In a robot arm's shoulder a reducer is bolted to one side of an aluminium wall and a motor to the other, and the reducer's grease must not leak through the wall. All diameters share one axis. The reducer sits in a 110 mm recess, held by twelve M5 screws on a 100 mm circle, at 0° and ±18° from each quarter. Its face has an O-ring groove from 84 to 88 mm. The motor's four M6 threads break through the wall on a 90 mm circle at 45° to the quarters, right under that O-ring. The wall has a 70 mm centre hole and its own O-ring groove from 75 to 79 mm. The screwed joint carries 330 N m by friction; 400 joints are made a year.

The reducer's O-ring would run across four open M6 threads and leak there. A thin disc between reducer and wall bridges them and gives the ring an unbroken face. The wall's own O-ring, inside the threads, then seals the back of the disc.

The disc lies in a friction joint, so it must not creep as a plastic or paper gasket would. I choose stainless shim, which needs no plating that could flake into the grease. At 0.5 mm it spans the 6 mm holes and takes little depth from the recess.

Its outside is 109.6 mm, to drop into the 110 mm recess. The centre hole is 70 mm, like the wall's. Twelve 5.5 mm holes pass the screws and leave a 2 mm rim outside them. Everything is flat, so a laser cuts it complete.

The model, in build123d:

```python
"""J2 seal disc."""

import math
from collections import namedtuple
from build123d import *

CLEARANCE = {3: 3.4, 4: 4.5, 5: 5.5, 6: 6.6}
Motor = namedtuple("Motor", "watts torque grams frame corner flange pilot pcd screw shaft shaft_length key body length cap")
MOTOR_750 = Motor(750, 2.39, 2700, 80, 104, 8, 70, 90, 6, 19, 30, 6, 90, 115, 56)
Hat = namedtuple("Hat", "size ratio torque grams od flange pcd count screw pilot body seat length ring out_d out_pcd out_angles out_screw")
BESIDE_MOTOR = [side + a for side in (0, 90, 180, 270) for a in (-18, 0, 18)]
J2_GEAR = Hat(32, 100, 137, (1450, 750, 350), 142, 11, 132, 12, 5, 118, 110, 17, 44, 96, 110, 100, BESIDE_MOTOR, 5)
SEAL_DISC_T = 0.5
UP, DOWN = (Align.CENTER, Align.CENTER, Align.MIN), (Align.CENTER, Align.CENTER, Align.MAX)


def polar(radius, angle):
    return radius * math.cos(math.radians(angle)), radius * math.sin(math.radians(angle))


def ring(at, pcd, angles):
    """Places on a bolt circle; a count in place of the angles spaces them evenly, half a step off the x axis."""
    if isinstance(angles, int):
        angles = [(k + 0.5) * 360 / angles for k in range(angles)]
    return [at * Pos(*polar(pcd / 2, a)) for a in angles]


def lift(z):
    return Pos(0, 0, z)


HERE = Location()


def bore(places, d, depth, above=0):
    """Cuts a flat-bottomed hole down from each place in the piece being built."""
    with Locations(*[p * lift(above) for p in places]):
        Cylinder(d / 2, depth + above, align=DOWN, mode=Mode.SUBTRACT)


gear = J2_GEAR
motor = MOTOR_750

with BuildPart() as disc:
    Cylinder(gear.out_d / 2 - 0.2, SEAL_DISC_T, align=UP)
    Hole(motor.pilot / 2)
    bore(ring(HERE, gear.out_pcd, gear.out_angles), CLEARANCE[gear.out_screw], 0, SEAL_DISC_T)

result = disc.part
```
